Inside the short-circuit release of a circuit breaker, this part guides an iron plunger within a copper coil and sets its air gap. Heights run along the coil axis from the underside of the steel yoke.

- Yoke: legs at 0 to 1 mm and 19 to 20 mm. The part enters from above through a 7.2 mm hole in the upper leg.
- Coil: 7.1 mm inside diameter, from 2 to 18 mm. It warms in service.
- Fixed core: flange top at 1.8 mm. The part must grip its 5.44 mm seat, which ends at 3.5 mm. From 4 to 8.5 mm the core is 4.9 mm thick.
- Plunger: 4.9 mm diameter, 10 mm long, sliding freely. At rest a spring holds it up with 1.7 N, 3 mm above the core. Trapped air must not slow it.
- A rib of the case crosses the axis at 22.6 mm.
- 3,000,000 a year.

The part has to be a smooth guide for the plunger and also the stop that fixes the 3 mm gap. I mould it in glass-filled, flame-retardant PA6, since it sits in a warm coil.

The outside is 7.0 mm, which leaves 0.05 mm a side in the coil. It is moulded lying in the parting face, so this diameter needs no draft. A core slide forms the bore: 5.4 mm at the foot, for a 0.04 mm press on the core's seat, then narrowing by 0.6° a side to about 5.03 mm. The plunger still has 0.13 mm there.

The bore ends at 21.5 mm: 8.5 for the core, 3 for the gap and 10 for the plunger. A 2 mm vent in the 1 mm roof lets air pass.

The foot stands on the core's flange. An 8.6 mm collar stays 0.1 mm above the yoke, so it does not take over that seat.

The model, in build123d:

```python
"""Former."""

from build123d import *

DRAFT = 0.6
PLAY = 0.1
STEEL_T = 1
YOKE_H = 20
FORMER_D, FORMER_BORE, FORMER_FOOT, FORMER_TOP = 7, 5.4, 1.8, 22.5
CORE_SEAT = 3
CORE_TOP = 8.5
ARMATURE_L = 10
STROKE = 3


def pad(start, end, mode=Mode.ADD):
    """Extrudes the last sketch between two heights; tall faces get draft and narrow toward the end."""
    solids = [Pos(0, 0, start) * s for s in extrude(amount=end - start, dir=(0, 0, 1), mode=Mode.PRIVATE).solids()]
    if abs(end - start) > 2.6:
        root = Plane((0, 0, start), z_dir=(0, 0, end - start))
        solids = [s.draft([f for f in s.faces() if abs(f.normal_at().Z) < 0.5], root, DRAFT) for s in solids]
    add(solids, mode=mode)


def rounds(places, d, start, end, mode=Mode.ADD):
    """Round bosses or holes."""
    with BuildSketch() as circles:
        with Locations(*places):
            Circle(d / 2)
    add(circles.sketch)
    pad(start, end, mode)


def outline(*points):
    """A polygon; a third number rounds that corner."""
    with BuildSketch() as shape:
        with BuildLine():
            Polyline([tuple(p)[:2] for p in points], close=True)
        make_face()
        for x, y, *radius in points:
            if any(radius):
                fillet(shape.vertices().sort_by_distance((x, y, 0))[0], radius[0])
    return shape.sketch


def turned(*profile):
    """A round piece from its half section."""
    with BuildPart() as piece:
        with BuildSketch(Plane.XZ):
            add(outline(*profile))
        revolve(axis=Axis.Z)
    return piece.part


r = FORMER_D / 2
with BuildPart() as former:
    add(turned((0, FORMER_FOOT), (r, FORMER_FOOT), (r, YOKE_H + PLAY), (r + 0.8, YOKE_H + PLAY), (r + 0.8, YOKE_H + 1), (r, YOKE_H + 1), (r, FORMER_TOP, 0.4), (0, FORMER_TOP)))
    with Locations((0, 0, STEEL_T + CORE_SEAT / 2)):
        Cylinder(FORMER_BORE / 2, CORE_SEAT, mode=Mode.SUBTRACT)
    rounds([(0, 0)], FORMER_BORE, STEEL_T + CORE_SEAT, CORE_TOP + STROKE + ARMATURE_L, Mode.SUBTRACT)
    rounds([(0, 0)], 2, FORMER_TOP - 2, FORMER_TOP, Mode.SUBTRACT)  # vent

result = former.part
```
